Design the bracket on a water cannon's barrel that holds a small actuator and a camera. The actuator slides a sleeve over the nozzle to change jet into fog.

- The barrel is an aluminium tube, 101.6 mm outside; its axis is the datum. The bracket is welded to it and anodised with it.
- The actuator lies parallel to the barrel, 73 mm below the axis. It has a 38 mm body and a neck threaded M20 × 1.5, and pushes or pulls with up to 1,000 N.
- The camera looks along the jet from 135 mm to the left. It has two M6 screws, 40 mm above and below its centre, and a lead that leaves through its back.
- Spray, heat and vibration.
- One for each of 40 cannons a year.

Both devices face along the barrel, so one flat plate square to it can carry them. It is a ring round the tube with an arm downward for the actuator and a wider one to the left for the camera.

The actuator is held only by its neck, so the plate is 19.05 mm thick and tapped right through, which gives M20 × 1.5 a thread nearly as long as its diameter. The body clears the tube by 73 − 19 − 50.8 = 3.2 mm. Its 1,000 N on a 73 mm lever makes 73 N m, which the ring passes into a weld round the whole tube. That weld is on the plate's front. A second one closes the back all round, so that no anodising acid gets in between ring and tube. For 40 mm beside the actuator it is filed down to 2.5 mm before anodising, as a 5 mm fillet would keep the body from seating.

The camera arm is 104 mm wide, to suit screws 80 mm apart. They go into tapped holes, and the lead passes through a 22 mm hole between them.

6061 welds to the tube and anodises with it. The outline is laser-cut, and the ring has 0.2 mm of room on the tube.

CAD program (OpenSCAD, mm):

```openscad
// Sleeve bracket. Carries the sleeve's actuator below the tube, and the aiming camera on its left. x points up, y to the right and z along the jet.

$fn = 192;

T19 = 19.05;
TUBE_D = 101.6;
PUSH_R = 73;
DEVICE_SCREW = 26;
JET_CAMERA_Y = -135;
eps = 0.1;

JET_CAMERA_SCREWS = [for (side = [-1, 1]) [side * (DEVICE_SCREW + 14), JET_CAMERA_Y]];

// Sketches a polygon with its corners rounded.
module outline(corners, r) {
    offset(r = r) offset(delta = -r) polygon(corners);
}

// The right half of an outline, and its mirror image.
function mirrored(half) = concat(
    half,
    [for (i = [len(half) - 1 : -1 : 0]) [-half[i][0], half[i][1]]]
);

module holes(places, d) {
    for (place = places)
        translate([place[0], place[1], -eps])
            cylinder(d = d, h = T19 + 2 * eps);
}

module bracket() {
    difference() {
        linear_extrude(height = T19)
            union() {
                circle(r = TUBE_D / 2 + 16);
                outline([[0, -45], [-PUSH_R - 26, -24], [-PUSH_R - 26, 24], [0, 45]], 18);
                outline(mirrored([[52, JET_CAMERA_Y - 30], [52, 0]]), 12);
            }
        holes([[0, 0]], TUBE_D + 0.4);
        holes([[-PUSH_R, 0]], 20);
        holes(JET_CAMERA_SCREWS, 6);
        holes([[0, JET_CAMERA_Y]], 22);
    }
}

bracket();
```
